Air for a vacuum pump's ballast valve arrives by hose and enters the back of a motor adaptor through a hollow bolt. This part joins the hose to the bolt and holds a small filter.
- Bolt: M10×1, 28 mm under the head, with 8 mm to go into the adaptor. Its air hole opens into a waist 8 mm thick and 6 mm long, centred 10 mm below the head.
- A copper washer, 14 mm across and 1 mm thick, seals each side.
- The hose fitting has a G1/8 thread 6 mm long and a 14 mm hexagon. It points up and leans 12° outward; the angle is set at assembly. The hose's bore is 5 mm.
- The filter is a disc 8.6 mm across and 4 mm high. It is changed by removing the fitting.
- A lifting plate's edge is 15.5 mm from the bolt's axis. The terminal box begins 34 mm behind the adaptor's seat.
- Number a year: 3,000.

The bolt sets the thickness: 28 mm less 8 mm of thread and two 1 mm washers leaves 18 mm. The air port then lies at mid-thickness, level with the bolt's waist. Air can run all round the waist, so the block may be turned to its 12° before the bolt is tightened.

It is a plain block, 20 × 34 × 18 mm, milled from 6061-T6 aluminium. Three simple holes in a small block do not justify a casting die. The 20 mm width gives the 14 mm washers a full flat face and stays clear of the lifting plate.

A 10.2 mm hole takes the bolt. From the top, an 8.8 mm hole with the G1/8 thread goes 11 mm deep, then narrows to 6 mm. The filter rests on that step and the fitting, 1 mm above, keeps it in. The 6 mm passage is wider than the hose's bore, so it does not throttle the air.

CAD program (OpenSCAD, mm):

```openscad
// Banjo block.

$fn = 96;

eps = 0.01;

G18 = 9.73;
G18_PITCH = 0.907;
BLOCK_W = 20;
BLOCK_T = 18;
BLOCK_LOW = -10;
BLOCK_TOP = 24;
FILTER_SEAT = 11;
BLOCK_PORT = [0, BLOCK_TOP, -BLOCK_T / 2];

// The tap drill, to a tenth.
function core_size(d, pitch) = round((d - pitch) * 10) / 10;

// A hole from the origin up along z, open at its mouth.
module drill(d, depth) {
    translate([0, 0, -eps])
        cylinder(d = d, h = depth + eps);
}

module tap(d, pitch, depth, thread) {
    drill(core_size(d, pitch), depth);
    drill(d, thread);
}

// A rounded rectangle on the centre line.
module slab(width, low, high, radius) {
    offset(r = radius)
        offset(delta = -radius)
            translate([-width / 2, low])
                square([width, high - low]);
}

difference() {
    translate([0, 0, -BLOCK_T])
        linear_extrude(BLOCK_T)
            slab(BLOCK_W, BLOCK_LOW, BLOCK_TOP, 1);

    // banjo bolt
    rotate([180, 0, 0])
        drill(10.2, BLOCK_T + 1);

    translate(BLOCK_PORT)
        rotate([90, 0, 0]) {
            // hose fitting G1/8
            tap(G18, G18_PITCH, FILTER_SEAT, 8);
            // air passage
            drill(6, BLOCK_TOP);
        }
}
```
